- Job: carry one side of a palletizing robot's base under the top of its welded steel table.
- Datum: the middle of the beam's length, on its centre line.
- Fits between two table rails, 920 mm apart inside. The rails are 140 mm square tube with 6 mm wall, and their tops are flush with the beam's.
- The 23 mm table top is welded on above. It has four M20 through threads over the beam: at 330 mm to each side, 45 mm toward the table's middle, and at 230 mm to each side, 40 mm away from it. They are tapped from above after welding.
- A 320 mm access hole in the top has its edge 90 mm from the centre line; keep clear of it.
- Load: about 38 kN in an emergency stop, through those bolts.
- Dry hall. 400 a year.

The rails are already 140 x 6 square tube, so I saw the beam from the same S235 stock, 920 mm long. It needs no fitting in height, and its edge stays 20 mm clear of the access hole.

The bolts stand on average 280 mm from the middle, 180 from each end. With 19 kN on each side the bending moment is 19 x 0.18 = 3.4 kN m. Where a hole for the tap weakens it, the tube's section modulus is about 116 cm³, so the stress is about 30 MPa. A lighter tube would carry it, but would be a second size to stock.

The top is tapped right through, so the tap needs somewhere to go. Four 25 mm holes in the upper wall let it run out. The outer pair reaches 57.5 mm from the centre line, just inside the flat, which ends at 58 where the corner radius starts. The other three walls stay whole. The beam is painted with the welded table.

The model, in CadQuery:

```python
"""Table cross beam. Its centre line is the Z axis, from one end at z = 0; -X is up, and +Y points toward the table's middle."""

import cadquery as cq


def grid(us, vs):
    return [(u, v) for u in us for v in vs]


def both(size, middle=0):
    return (middle - size, middle + size)


TABLE_W = 1200
RAIL = 140
TUBE_WALL = 6
TUBE_R = 12
CROSS_Y = 250
CROSS_L = TABLE_W - 2 * RAIL
BASE_BOLTS = grid(both(330), both(205)) + grid(both(230), both(290))
CROSS_BEAM_HOLES = [(y + CROSS_Y, x + CROSS_L / 2) for x, y in BASE_BOLTS if y < 0]
HOLE_D = 25  # room for the tap


def square_bar(size, length, r):
    return cq.Workplane("XY").rect(size, size).extrude(length).edges("|Z").fillet(r)


size = RAIL
length = CROSS_L

tube = square_bar(size, length, TUBE_R).cut(square_bar(size - 2 * TUBE_WALL, length, TUBE_R - TUBE_WALL))

# holes through the upper wall only
holes = (
    cq.Workplane("YZ", origin=(-size / 2 - 1, 0, 0))
    .pushPoints(CROSS_BEAM_HOLES)
    .circle(HOLE_D / 2)
    .extrude(size / 2)
)

result = tube.cut(holes)
```
